Where the lifting strap leaves a patient hoist, we want one plate that guides it, hides the opening, and rises as the upper limit when the swivel below pushes on it.

Centre everything on the strap, x along the rail:
- strap 38 mm wide across x and 1.3 thick; it often leans along x and rubs;
- opening in the cover above: 68 × 52 mm;
- two sliding pins at x = ±24, tapped M4, their ends 7.8 mm round with flats 6 apart; they mustn't turn;
- two 8 mm springs pushing down at 22.5/−16 and −22.5/16;
- swivel: flat top 43 mm across with a 27 mm mouth;
- stop pads above, from 13 to 32 mm each side in x and ±24 across.

In a stall the swivel presses the plate on the pads with 8.1 kN. It is in plain view and is wiped daily. Sixty a year.

The strap rubs here all day, so the plate is acetal, which is slippery and takes disinfectant. It is milled from both sides, as 60 a year pay for no mould.

The slot is 20 × 44 mm, 3 mm longer than the strap is wide at each end. Its lower edge is rounded to R3, so a leaning strap isn't cut.

In a stall the swivel's top and the pads squeeze the plate on about 355 mm², the pins' seats left out: 8,100 / 355 = 23 MPa. The 4 mm plate is squeezed there and hardly bent, and acetal bears that.

The main field, 98 × 76 mm, covers the opening by at least 12 mm all round; a tab of 32 × 48 continues it at one end.

On top, seats 1 mm deep hold the springs and fit the pins' flats, so the pins can't turn while their screws are tightened. The M4 heads are countersunk from below, out of the swivel's way.

The model, in CadQuery:

```python
"""Exit plate. The flap of the upper limit; z = 0 is its underside."""

import cadquery as cq

CLEAR = {2: 2.4, 3: 3.4, 4: 4.5, 5: 5.5, 6: 6.6, 8: 9, 10: 11}  # clearance holes
EXIT_L = 98
EXIT_W = 76
EXIT_TAB_L = 32
EXIT_TAB_W = 48
EXIT_T = 4
EXIT_SCREW_X, EXIT_SLOT_L, EXIT_SLOT_W, EXIT_EDGE_R = 24, 44, 20, 3
FLAP_PIN_D = 8
FLAP_PIN_FLATS = 6
FLAP_SEAT = 1
FLAP_SPRINGS = [(22.5, -16), (-22.5, 16)]
FLAP_SPRING_D = 8


def exit_plate_outline():
    a, b, tab = EXIT_L / 2, EXIT_W / 2, EXIT_TAB_W / 2
    return (
        cq.Workplane("XY")
        .polyline([(a, -b), (a, b), (-a, b), (-a, tab), (-a - EXIT_TAB_L, tab), (-a - EXIT_TAB_L, -tab), (-a, -tab), (-a, -b)])
        .close()
        .extrude(EXIT_T)
        .edges("|Z").edges("not (<X or >Y or <Y)").fillet(4)
        .edges("|Z").edges("<X or >Y or <Y").fillet(3)
    )


FLAP_PINS = [(-EXIT_SCREW_X, 0), (EXIT_SCREW_X, 0)]


def exit_plate_seats():
    """For the springs, and for the pins' flats, which keep the pins from turning with their screws."""
    top = cq.Workplane("XY", origin=(0, 0, EXIT_T))
    springs = top.pushPoints(FLAP_SPRINGS).circle(FLAP_SPRING_D / 2 + 0.25).extrude(-FLAP_SEAT)
    flats = FLAP_PIN_FLATS + 0.1
    pins = top.pushPoints(FLAP_PINS).slot2D(FLAP_PIN_D + flats, flats).extrude(-FLAP_SEAT)
    return springs.union(pins)


slot = cq.Workplane("XY").rect(EXIT_SLOT_W, EXIT_SLOT_L).extrude(EXIT_T).edges("|Z").fillet(3.5)
slot_mouth = cq.selectors.BoxSelector(
    (-EXIT_SLOT_W / 2 - 1, -EXIT_SLOT_L / 2 - 1, -1),
    (EXIT_SLOT_W / 2 + 1, EXIT_SLOT_L / 2 + 1, 1),
)

plate = (
    exit_plate_outline()
    .cut(slot)
    .edges(slot_mouth).fillet(EXIT_EDGE_R)  # a leaning strap runs over it
    .cut(exit_plate_seats())
    .faces("<Z").workplane(origin=(0, 0, 0))
    .pushPoints(FLAP_PINS)
    .cskHole(CLEAR[4], 9, 90)
)

result = plate
```
